- One upright side of a raised rim round a control cabinet's door opening. The rim keeps drips and dust out, and the door closes against it.
- Datum: the cabinet's front sheet, 1.5 mm thick, 800 wide and 590 high, with an opening of 716 x 506.
- The rim must stand 20 mm forward of the sheet, where the door's inner skin stops.
- It starts at the opening's edge. The door's own edges need the outer 20 mm of the sheet.
- At both ends it meets a horizontal rim piece of 20 x 20 outside.
- Load: a door pushed shut by hand.
- Two per cabinet, 60 a year.

Folding the rim out of the front sheet would leave four open corners to fill. Separate lengths of tube with mitred ends close the corners with one short weld each.

I use S235 square tube, 20 x 20 x 1.5. Its depth gives the 20 mm that the door needs. Its wall equals the sheet's, so both heat alike under the torch.

The inner edge is as long as the opening is high, 506. With 45° cuts the outer edge comes to 546. That leaves 22 mm of sheet outside the rim, above and below, for the door's edges to pass. The closed section also stiffens the thin sheet beside the opening, where the door lands. Two saw cuts make the part, and since both ends mirror each other, it fits left or right.

The model, in CadQuery:

```python
"""Door jamb, drawn lying down: x runs along it, y points away from the opening and z forward. The origin is the middle of the tube, so the front sheet's face is z = -10."""

import cadquery as cq

CAB_H = 590
LIP, LIP_WALL, LIP_INSET = 20, 1.5, 22


def tube(length, w, h, wall, r):
    outer = cq.Workplane("YZ").rect(w, h).extrude(length / 2, both=True).edges("|X").fillet(r)
    inner = (
        cq.Workplane("YZ")
        .rect(w - 2 * wall, h - 2 * wall)
        .extrude(length / 2, both=True)
        .edges("|X")
        .fillet(r - wall)
    )
    return outer.cut(inner)


JAMB_L = CAB_H - 2 * LIP_INSET - LIP
length = JAMB_L

mitre = (
    cq.Workplane("XY")
    .polyline([
        (LIP - length / 2, -LIP),
        (length / 2 - LIP, -LIP),
        (length / 2 + LIP, LIP),
        (-length / 2 - LIP, LIP),
    ])
    .close()
    .extrude(LIP, both=True)
)

result = tube(length + LIP, LIP, LIP, LIP_WALL, 2 * LIP_WALL).intersect(mitre)
```
